Middle body of a fanless servo motor. Datum: rear joint face and shaft axis.
- Holds a steel stator stack, 120 ±0.055 mm across, from 37 to 217 mm, against 84 Nm. The body runs near 90 °C.
- Sheds about 270 W to still air at 40 °C.
- A 5 mm insulating tube runs along the top at 59 mm radius, from 18 to 285 mm, sunk 3.5 mm into the stack's rim.
- Front joint face at 314 mm. Both end shields have 124 mm spigots, 7 mm long, with O-rings of 2 mm cord.
- M6 shield screws on a 146 mm circle: eight in front, 14 degrees either side of the diagonals; four behind, at 31, 149, 211 and 329 degrees from the horizontal.
- M10 gearbox bolts on the diagonals at 82.5 mm radius need spanner room behind the front shield.
- Width limit 160 mm; IP65.
- 2,000 a year.

Heat and length decide this part: it needs ribs along 314 mm, and an extrusion gives them without draft. I take 6063-T6, with ribs 2.4 mm thick at the tip and 3.2 at the root, inside a 142 mm square. Closed voids in the flats and corners keep the walls even.

The ribs don't shed the full 270 W. At 90 °C their 0.29 m² gives off about 77 W by convection, at 5.3 W/m²K, and the 0.16 m² envelope radiates about 65 W. That is 142 W, 128 W short. Taller ribs don't cure it: 9 mm more on each, out to the 160 mm limit, adds about 0.2 m² and 53 W, and the wider envelope radiates about 8 W more, which still leaves 67 W. Nor do more ribs, since the grooves in the flats are only 5 to 8 mm wide and closer ones would choke the air. I find no cure within the brief, so the lead engineer has to choose before the body is made. Either the motor's continuous current comes down to 72%, and its continuous torque with it, since the winding's loss goes with the current's square; or the shields and the gearbox are shown to carry off the other 128 W. Until then the need isn't met.

The stack is held by shrinking. The seat is honed to 119.8 mm. At 180 °C it grows 0.45 mm, which leaves 0.25 mm of play for assembly. In service aluminium outgrows steel by about 0.1 mm, so half the nominal 0.2 mm grip remains. A step to 118.5 mm at 217 mm stops the stack, with a shallow relief before it for the hone. Behind the stack the bore opens to 120.5 mm and leads it in.

A round groove in the bore takes the rest of the tube. Both 124 mm registers have 20 degree ramps, so the O-rings aren't cut. The corners are cut back for 55 mm to a 72.5 mm radius, which leaves 10 mm from each M10's centre to the wall.

CAD program (CadQuery, mm):

```python
"""Housing."""

import math
import cadquery as cq

FRAME = 142
FLANGE_T = 15
TIE_PCD = 146
TIE_SPREAD = 14
PITCH = {3: 0.5, 4: 0.7, 5: 0.8, 6: 1, 8: 1.25}
LEAD_IN = 0.5
HOUSING_L, BAND_W = 314, 30
RIBS_AT, RIB_T, RIB_ROOT_T, GROOVE_FLOORS = (21.5, 31.5, 42), 2.4, 3.2, (65, 61, 67.5)
CORNER_FLOOR, CORNER_TIP, CORNER_SIDE_TIP, CORNER_PITCH = 74, 84, 83, 9.5
CUT_BACK_L, CUT_BACK_R, CUT_BACK_FLOOR = 55, 25, 72.5
VOID_FROM, VOID_W, BAND_VOID_H, CORNER_VOID_H = 64.5, 23, 3.5, 5.5  # keep the extrusion's walls even
RAW_BORE, STOP_RELIEF_D, STOP_RELIEF_W = 118.5, 119.9, 2  # the hone runs out in a shallow relief before the stack's stop
LEAD_BORE_D, SEAT_RAMP_L = 120.5, 2  # behind the stack the bore is wider, and guides it to its seat
SHRINK = 0.2  # at 180 C the housing takes the stack with 0.25 of play; at working heat 0.1 of interference is left
CONDUIT_R = 59
CONDUIT_ANGLE = 90
CONDUIT_WAY = 5.2
REGISTER_D = 124
REGISTER_L = 7.5
RAMP_L = 1.8
RAMP_ANGLE = 20
TIE_THREAD_L, TIE_DRILL_L = 15, 19
STACK_L = 180
STACK_X = -292
STATOR_D = 120
JOINT_X = -FLANGE_T - HOUSING_L
RAMP_OUT = RAMP_L * math.tan(math.radians(RAMP_ANGLE))
DIAGONALS = [45, 135, 225, 315]
TIE_ANGLES = [a + s * TIE_SPREAD for a in DIAGONALS for s in (-1, 1)]
REAR_TIE_ANGLES = [a for a in TIE_ANGLES if abs(math.cos(math.radians(a))) > 0.7]


def tan(angle):
    return math.tan(math.radians(angle))


def polar(r, angle):
    return r * math.cos(math.radians(angle)), r * math.sin(math.radians(angle))


def spots(pcd, angles):
    return [polar(pcd / 2, a) for a in angles]


def chamfered(corners):
    """The points of an outline whose corners are (r, z) or (r, z, chamfer)."""
    points = []
    for k, (r, z, *size) in enumerate(corners):
        if not size:
            points.append((r, z))
            continue
        for other in (corners[k - 1], corners[(k + 1) % len(corners)]):
            share = size[0] / math.hypot(other[0] - r, other[1] - z)
            points.append((r + (other[0] - r) * share, z + (other[1] - z) * share))
    return points


def outline(corners):
    """A closed outline whose corners are (x, y, radius)."""
    sketch = cq.Workplane("XY")
    for k, (x, y, radius) in enumerate(corners):
        corner = cq.Vector(x, y)
        back = (cq.Vector(*corners[k - 1][:2]) - corner).normalized()
        ahead = (cq.Vector(*corners[(k + 1) % len(corners)][:2]) - corner).normalized()
        half = back.getAngle(ahead) / 2
        start = corner + back * (radius / math.tan(half))
        middle = corner + (back + ahead).normalized() * (radius / math.sin(half) - radius)
        end = corner + ahead * (radius / math.tan(half))
        sketch = sketch.lineTo(start.x, start.y) if k else sketch.moveTo(start.x, start.y)
        sketch = sketch.threePointArc((middle.x, middle.y), (end.x, end.y))
    return sketch.close()


def turned(corners):
    """A turned piece, from its half section."""
    return cq.Workplane("XZ").polyline(chamfered(corners)).close().revolve(360, (0, 0), (0, 1))


def tapped(thread, thread_l, depth):
    """A drilled hole from z = 0 downward, with its point; a thread stands at its major diameter."""
    d = thread - PITCH[thread]
    return turned([(0, 0), (thread / 2, 0), (thread / 2, -thread_l), (d / 2, -thread_l), (d / 2, -depth), (0, -depth - d / 2 / tan(59))])


def housing_profile():
    def diagonal(out, across, radius):
        return (out - across) / math.sqrt(2), (out + across) / math.sqrt(2), radius

    face, tip, root = FRAME / 2, RIB_T / 2, RIB_ROOT_T / 2
    eighth, edge = [(BAND_W / 2, face, 0.8)], BAND_W / 2 + root - tip
    for middle, floor in zip(RIBS_AT, GROOVE_FLOORS):
        eighth += [(edge, floor, 1.8), (middle - root, floor, 1.8), (middle - tip, face, 1), (middle + tip, face, 1)]
        edge = middle + root
    eighth += [(edge, edge + (CORNER_PITCH + root) * math.sqrt(2), 0.8), diagonal(CORNER_SIDE_TIP, CORNER_PITCH + tip, 1), diagonal(CORNER_SIDE_TIP, CORNER_PITCH - tip, 1),
               diagonal(CORNER_FLOOR, CORNER_PITCH - root, 1.8), diagonal(CORNER_FLOOR, root, 1.8), diagonal(CORNER_TIP, tip, 1)]
    quarter = eighth + [(y, x, r) for x, y, r in reversed(eighth)]
    corners = []
    for _ in range(4):
        corners, quarter = corners + quarter, [(y, -x, r) for x, y, r in quarter]
    return outline(corners[::-1])


STACK_SEAT_D, STACK_STOP_Z = STATOR_D - SHRINK, STACK_X + STACK_L - JOINT_X
STACK_SEAT_FROM, STACK_SEAT_TO = STACK_X - JOINT_X - LEAD_IN, STACK_STOP_Z - STOP_RELIEF_W
HOUSING_BORE = [(REGISTER_D / 2 + RAMP_OUT, 0), (REGISTER_D / 2, RAMP_L), (REGISTER_D / 2, REGISTER_L), (LEAD_BORE_D / 2, REGISTER_L, 1), (LEAD_BORE_D / 2, STACK_SEAT_FROM - SEAT_RAMP_L),
                (STACK_SEAT_D / 2, STACK_SEAT_FROM), (STACK_SEAT_D / 2, STACK_SEAT_TO), (STOP_RELIEF_D / 2, STACK_SEAT_TO), (STOP_RELIEF_D / 2, STACK_STOP_Z), (RAW_BORE / 2, STACK_STOP_Z),
                (RAW_BORE / 2, HOUSING_L - REGISTER_L, 1), (REGISTER_D / 2, HOUSING_L - REGISTER_L), (REGISTER_D / 2, HOUSING_L - RAMP_L), (REGISTER_D / 2 + RAMP_OUT, HOUSING_L)]

housing = housing_profile().extrude(HOUSING_L)
for high, first in ((BAND_VOID_H, 0), (CORNER_VOID_H, 45)):
    voids = cq.Workplane("XY").polarArray(VOID_FROM + high / 2, first, 360, 4).rect(high, VOID_W).extrude(HOUSING_L)
    housing = housing.cut(voids.edges("|Z").fillet(1.5))
housing = housing.cut(turned([(0, 0), *HOUSING_BORE, (0, HOUSING_L)]))
conduit = cq.Workplane("XY").pushPoints([polar(CONDUIT_R, CONDUIT_ANGLE)]).circle(CONDUIT_WAY / 2).extrude(HOUSING_L)
housing = housing.cut(conduit)

front = cq.Workplane("XY", origin=(0, 0, HOUSING_L))
cut_backs = front.pushPoints(spots(2 * (CUT_BACK_FLOOR + CUT_BACK_R), DIAGONALS)).circle(CUT_BACK_R).extrude(-CUT_BACK_L)
housing = housing.cut(cut_backs)

hole = tapped(6, TIE_THREAD_L, TIE_DRILL_L)
rear_hole = hole.rotate((0, 0, 0), (1, 0, 0), 180)
for x, y in spots(TIE_PCD, TIE_ANGLES):
    housing = housing.cut(hole.translate((x, y, HOUSING_L)))
for x, y in spots(TIE_PCD, REAR_TIE_ANGLES):
    housing = housing.cut(rear_hole.translate((x, y, 0)))

result = housing
```
